Wiring enclosure for a duct fan, on top of its round casing. Datum: the fan's axis, and a row of two M4 threads 9° either side of top, pointing outward. Distances along the axis are from that row.

- The casing's rear half, 309.9 mm across, carries the box. It starts 9 mm in front of the row and narrows at 15° from 9.5 mm behind it.
- The front half's band, 313.4 mm across, ends 7.5 mm behind the row and must slide out forwards under the box; it can dip 4 mm on the way. It has 13 mm slots round the two screws.
- A 6 mm cable and a 2.4 mm wire come up 26.5 mm behind the row, at the top and 8° to one side.
- Inside: a terminal block of 20 × 38 mm, a capacitor of 18 × 38 × 28 mm with a screw lug, and a cord grip with screws 18 mm apart.
- Mains cable of 6 to 8.5 mm through an M20 entry, with spare entries.

IP54 with its lid; 100 N sideways knock; 60 °C. 30,000 a year.

Live parts call for an insulating, flame-retardant box. It is injection moulded in PP V0 with 2.2 mm walls and 1° of draft, 103 mm square.

The floor lies 157 mm above the axis, just over the band. Two pads, about 11 mm across, reach through the band's slots to the rear half, and two saddles rest on it further back. Nothing stands on the front half, so that slides out, dipping 4 mm under the box's short middle foot.

The pads' holes are 6.2 mm, for 9 mm steel sleeves that take the screws' force. The seats are 7.4 mm high, so a 2 mm rubber washer under each head is squeezed by 0.4 mm. It seals the hole and holds the box, while the plastic carries only the rubber's squeeze.

One 20.5 mm entry is open and two are knockouts with 0.8 mm skins; slides in the mould form them. Bosses hold the block, capacitor, grip and lid, and the tall ones are cored from below. A ledge 108 mm square carries the lid's skirt.

The model, in FreeCAD:

```python
"""Junction box, about the middle of its underside: 157 mm above the fan's axis, 9.5 mm in front of the row of threads.

y runs to the rear and z up. The casing's own lengths run from its front end, 116.5 mm in front of the row.
"""

from math import copysign, radians, tan
import FreeCAD as App
import Part
from FreeCAD import Vector

SHEET = 0.76
SPIGOT_R = 159 / 2  # male end for 160 round duct, EN 1506: 30 straight at the inlet, 32 at the outlet
LENGTH = 226
BAND_R = 156
RIM_R, RIM_FROM = BAND_R - SHEET - 0.3, 107.5
CONE_FROM, CONE_TO, CONE_ANGLE, NECK_Z = 126, 160, 15, 179
KNEE_R = RIM_R - (CONE_TO - CONE_FROM) * tan(radians(CONE_ANGLE))
OUTLET = [(RIM_R, RIM_FROM), (RIM_R, CONE_FROM, 12), (KNEE_R, CONE_TO, 20), (SPIGOT_R, NECK_Z, 20), (SPIGOT_R, LENGTH)]
SCREW_Z = 116.5
FOOT_ANGLE = 9
SLOT_W = 13
GROMMET_Z = 143
GROMMET_HOLE = 10
GROMMET_LIP = 2
EARTH_ANGLE = 8
BOX_Y, BOX_R, BOX_W, BOX_CORNER, WALL, DRAFT = 107, 157, 103, 7.5, 2.2, 1
LEDGE_Z = 40
LID_Z = 42
RIM_Z = 47.8
LID_W = 108
ENTRY_Z, ENTRY_D, ENTRY_MOUTH, SKIN = 21.5, 20.5, 25, 0.8  # entries for M20 fittings
FRONT_ENTRY, SIDE_ENTRY = 9, 22
FEET = [(-42, -46, 4), (0, -37, 2.5), (42, -46, 4)]  # place and height
SLEEVE_D, SLEEVE_L, WASHER_D, RUBBER_T = 6, 9, 12, 2
SEAT_H = SLEEVE_L - 0.8 * RUBBER_T  # the sleeve takes the screw's force; the rubber washer, squeezed by a fifth, holds and seals the box
SADDLE_X, SADDLE_Y, SADDLE_L = 10.5, 33.5, 27
LID_SCREWS, WELL_Z = [(x, y) for x in (-39, 39) for y in (-39, 39)], 46.5
BLOCK_AT = (-5, -SIDE_ENTRY)
BLOCK_Z = 13
POLE = 10
GRIP_X = 28
GRIP_Z = ENTRY_Z
GRIP_SPAN = 18
CAPACITOR_AT = (-39, -14)
LUG_Y = 25
LUG_H = 12
PILOT_DEPTH, RIB_T, RIB_END, RIB_Z, RIB_LOW, RIB_OFF = 14, 1.6, BOX_W / 2 - 1.3, 12, 6.5, 7.5  # low ribs clear an M20 lock nut
BLOCK_SCREWS = [(BLOCK_AT[0], BLOCK_AT[1] + y) for y in (-POLE, POLE)]
GRIP_SCREWS = [(GRIP_X, -SIDE_ENTRY + y) for y in (-GRIP_SPAN / 2, GRIP_SPAN / 2)]
LUG_SCREW, SEAT_Y = (CAPACITOR_AT[0], CAPACITOR_AT[1] + LUG_Y), SCREW_Z - BOX_Y
BOSSES = [(BLOCK_SCREWS, BLOCK_Z, 6, 2.3), ([LUG_SCREW], RIB_Z + LUG_H, 7, 2.8), (GRIP_SCREWS, GRIP_Z, 7, 2.8),
          (LID_SCREWS, WELL_Z, 7.5, 2.8)]  # places, top, across, pilot
RIBS = [((-RIB_END, SEAT_Y - RIB_OFF), (RIB_END, SEAT_Y - RIB_OFF), RIB_Z), ((-RIB_END, SEAT_Y + RIB_OFF), (41, SEAT_Y + RIB_OFF), RIB_Z),
        ((39, SEAT_Y + RIB_OFF), (RIB_END, SEAT_Y + RIB_OFF), RIB_LOW), ((-RIB_END, -26), (-30, -26), RIB_Z), ((BLOCK_AT[0], -RIB_END), BLOCK_SCREWS[0], 10),
        *[(at, (RIB_END, at[1]), RIB_LOW) for at in GRIP_SCREWS], (*GRIP_SCREWS, ENTRY_Z - 4),
        *[((x, y), end, LEDGE_Z - 2) for x, y in LID_SCREWS for end in ((copysign(RIB_END, x), y), (x, copysign(RIB_END, y)))]]  # from, to, top


def placed(at, axis, angle):
    return App.Placement(Vector(*at), App.Rotation(Vector(*axis), angle))


IN_BOX = placed((0, -BOX_Y, -BOX_R), (0, 1, 1), 180)  # the duct's frame, seen from the box
BOX_PLACES = [IN_BOX * placed((0, 0, 0), (0, 0, 1), a) * placed((RIM_R, 0, SCREW_Z), (0, 1, 0), 90)
              for a in (90 - FOOT_ANGLE, 90 + FOOT_ANGLE)]
GROMMET = placed((0, RIM_R - (GROMMET_Z - CONE_FROM) * tan(radians(CONE_ANGLE)), GROMMET_Z), (1, 0, 0), CONE_ANGLE - 90)
GROMMETS = [IN_BOX * GROMMET, IN_BOX * placed((0, 0, 0), (0, 0, 1), EARTH_ANGLE) * GROMMET]
BOX_SCREWS = [tuple(place.multVec(Vector(0, 0, SEAT_H / 2)))[:2] for place in BOX_PLACES]
CABLE_HOLES = [tuple(place.multVec(Vector(0, 0, 2 * GROMMET_LIP)))[:2] for place in GROMMETS]


def moved(shape, place):
    shape = shape.copy()
    shape.Placement = place * shape.Placement
    return shape


def turned(points):
    """A body turned about z from its half section of (radius, z) points."""
    outline = Part.makePolygon([Vector(r, 0, z) for r, z in [*points, points[0]]])
    return Part.Face(outline).revolve(Vector(0, 0, 0), Vector(0, 0, 1), 360)


def frustum(at, low, high, height):
    """An upright block with the middle of its foot at a point, of size low at the foot and high at the top."""
    (x, y), (x2, y2) = low, high
    block = Part.makeWedge(-x / 2, 0, -y / 2, -y2 / 2, -x2 / 2, x / 2, height, y / 2, y2 / 2, x2 / 2)
    return moved(block, placed(at, (1, 0, 0), 90))


def rounded(width, corner, z, height, spread):
    """A square block with rounded corners, each side leaning out by spread at the top."""
    flat, top = width - 2 * corner, width + 2 * spread
    along = frustum((0, 0, z), (width, flat), (top, flat), height)
    across = frustum((0, 0, z), (flat, width), (flat, top), height)
    quarter = Part.makeCone(corner, corner + spread, height, Vector(flat / 2, flat / 2, z), Vector(0, 0, 1), 90)
    corners = [quarter.rotated(Vector(0, 0, 0), Vector(0, 0, 1), turn) for turn in (0, 90, 180, 270)]
    return along.multiFuse([across, *corners]).removeSplitter()


def fillet_foot(shape, radius):
    foot = shape.BoundBox.ZMin + 0.1
    return shape.makeFillet(radius, [edge for edge in shape.Edges if edge.BoundBox.ZMax < foot])


def cones(places, z, low, high, height):
    """Upright cones with their feet at z, of radius low at the foot and high at the top."""
    cone = Part.makeCone(low, high, height)
    # seams face the rear, where a rib covers those of the screw pads
    return Part.makeCompound([moved(cone, placed((x, y, z), (0, 0, 1), 90)) for x, y in places])


def wall_plane(turn, along=0, z=ENTRY_Z):
    """The box's leaning outer wall, facing out: turn 0 is the front, 90 the right side."""
    out = BOX_W / 2 - (LEDGE_Z - z) * tan(radians(DRAFT))
    return placed((0, 0, 0), (0, 0, 1), turn) * placed((along, -out, z), (1, 0, 0), 90 + DRAFT)


def box_seating():
    """Screw pads and saddles. All stand on the outlet shell, so that the inlet shell slides out from under the box."""
    casing = turned([(0, RIM_FROM), *[row[:2] for row in OUTLET], (0, LENGTH)])
    for _, z, radius in OUTLET[1:-1]:
        edge = min(casing.Edges, key=lambda e: e.CenterOfMass.distanceToPoint(Vector(0, 0, z)))
        casing = casing.makeFillet(radius, [edge])
    deep = 13
    slope = 2 * deep * tan(radians(DRAFT))
    saddles = [
        frustum((x, SADDLE_Y, -deep), (WALL - slope, SADDLE_L - slope), (WALL, SADDLE_L), deep)
        for x in (-SADDLE_X, SADDLE_X)
    ]
    seating = (
        Part.makeCompound(saddles)
        .fuse(cones(BOX_SCREWS, -6, SLOT_W / 2 - 1, SLOT_W / 2 - 0.8, 6))
        .fuse(cones(BOX_SCREWS, 0, WASHER_D / 2 + 0.9, WASHER_D / 2 + 0.8, 5))
        .cut(moved(casing, IN_BOX))
    )
    for place in BOX_PLACES:
        seating = seating.cut(moved(Part.makeCylinder(WASHER_D, 5, Vector(0, 0, SEAT_H)), place))
    return seating


def ring_knockout():
    inner, outer, deep = ENTRY_D / 2, ENTRY_MOUTH / 2, WALL - SKIN
    return turned([(0, 1), (outer, 1), (outer, 0), (outer - 0.8, -deep), (inner + 0.4, -deep), (inner - 0.2, -0.4), (0, -0.4)])


lean = LEDGE_Z * tan(radians(DRAFT))
box = fillet_foot(rounded(BOX_W - 2 * lean, BOX_CORNER - lean, 0, LEDGE_Z, lean), 3)
ledge = Part.makeBox(LID_W, LID_W, LID_Z - LEDGE_Z, Vector(-LID_W / 2, -LID_W / 2, LEDGE_Z))
ledge = ledge.makeFillet(BOX_CORNER + (LID_W - BOX_W) / 2, [edge for edge in ledge.Edges if edge.BoundBox.ZLength > 1])
rim = rounded(BOX_W, BOX_CORNER, LID_Z, RIM_Z - LID_Z, -(RIM_Z - LID_Z) * tan(radians(DRAFT)))
cavity = fillet_foot(
    rounded(BOX_W - 2 * (lean + WALL), BOX_CORNER - lean - WALL, WALL, RIM_Z, RIM_Z * tan(radians(DRAFT))), 1.2
)
box = box.fuse(ledge).fuse(rim).cut(cavity).removeSplitter()

# a ring knockout in front, two sunk ones on the right; the nearer is open for the mains
box = box.cut(moved(ring_knockout(), wall_plane(0, FRONT_ENTRY)))
sunk = Part.makeCone(ENTRY_D / 2, ENTRY_MOUTH / 2, WALL - SKIN, Vector(0, 0, SKIN - WALL))
for y in (-SIDE_ENTRY, SIDE_ENTRY):
    box = box.cut(moved(sunk, wall_plane(90, y)))
mains = Part.makeCylinder(ENTRY_D / 2, 2 * (WALL + 0.5), Vector(0, 0, -WALL - 0.5))
box = box.cut(moved(mains, wall_plane(90, -SIDE_ENTRY)))

for x, y, height in FEET:
    box = box.fuse(cones([(x, y)], -height, 1.5, 2, height + 1))
box = box.fuse(box_seating()).removeSplitter()
sleeve = Part.makeCylinder(SLEEVE_D / 2 + 0.1, 2 * SLEEVE_L, Vector(0, 0, -SLEEVE_L))
for place in BOX_PLACES:
    box = box.cut(moved(sleeve, place))
for x, y in CABLE_HOLES:
    box = box.cut(Part.makeCylinder(GROMMET_HOLE / 2, 2 * WALL, Vector(x, y, -WALL)))

# floor ribs, the cord's saddle and the screw bosses; tall bosses are cored from below
for start, end, top in RIBS:
    length, width = (max(abs(b - a), RIB_T) for a, b in zip(start, end))
    slope = 2 * (top - WALL) * tan(radians(0.55))
    middle = ((start[0] + end[0]) / 2, (start[1] + end[1]) / 2, WALL)
    box = box.fuse(frustum(middle, (length, width), (length - slope, width - slope), top - WALL)).removeSplitter()
for places, top, d, pilot in BOSSES:
    deep = min(top - WALL, PILOT_DEPTH)
    box = box.fuse(cones(places, 1, d / 2 + top * tan(radians(DRAFT)), d / 2, top - 1))
    box = box.cut(cones(places, top - deep, pilot / 2 - deep / 100, pilot / 2, deep))
    if top > deep + 2 * WALL:
        box = box.cut(cones(places, 0, 2 + (top - deep) * tan(radians(DRAFT)), 2, top - deep - WALL))

result = box.removeSplitter()
Part.show(result)
```
